Eight of these hold an exhibition plinth to a concrete floor, so 48 are needed a year. Each joins the inner side of a sill, a steel tube 100 mm wide and 50 mm high with 8 mm outer corner radii, which lies flat on the floor. The site supplies an M16 expansion bolt for each and drills its hole through the part with the plinth already in position. In a 20 m/s gust, with the exhibit's own weight ignored, each bolt holds down 2 kN. The plinth may stand on a damp floor.

A flat plate welded to the sill does this with no bend. It is laser cut from S235 and painted with the plinth after welding.

The plate is 80 x 80 x 10 mm. At 10 mm its top edge clears the tube's 8 mm corner radius, so the top weld lands on the flat wall. The 17.5 mm hole sits 45 mm from the sill, which leaves room for a hammer drill and then a socket beside the tube.

That distance is also the bending lever: 2,000 N × 45 mm = 90 N m. On an 80 x 10 mm root this gives 90,000 / 1,333 = 68 MPa in the plate, well below the 235 MPa yield. The top weld cannot carry that moment alone: even with a 5 mm throat it would see 90,000 / 333 = 270 MPa. So the groove between the plate and the tube's lower corner must be welded as well, along all 80 mm, and ground flush so that the sill still lies flat. The two welds then work as a pair about 8 mm apart: 90,000 / 8 = 11,250 N on each, or 47 MPa on a throat of 80 x 3 mm. The two free corners are rounded to 15 mm, since people reach in here to tighten the bolts.

The model, in CadQuery:

```python
"""Anchor lug."""

import cadquery as cq

CLEAR = {3: 3.4, 4: 4.5, 5: 5.5, 6: 6.6, 8: 9, 10: 11, 12: 13.5, 16: 17.5}  # ISO 273 clearance holes

LUG = 80

result = (
    cq.Workplane("XY")
    .box(LUG, LUG, 10, centered=(False, True, False))
    .edges("|Z and >X")
    .fillet(15)
    .cut(cq.Workplane("XY").center(LUG / 2 + 5, 0).circle(CLEAR[16] / 2).extrude(10))
)
```
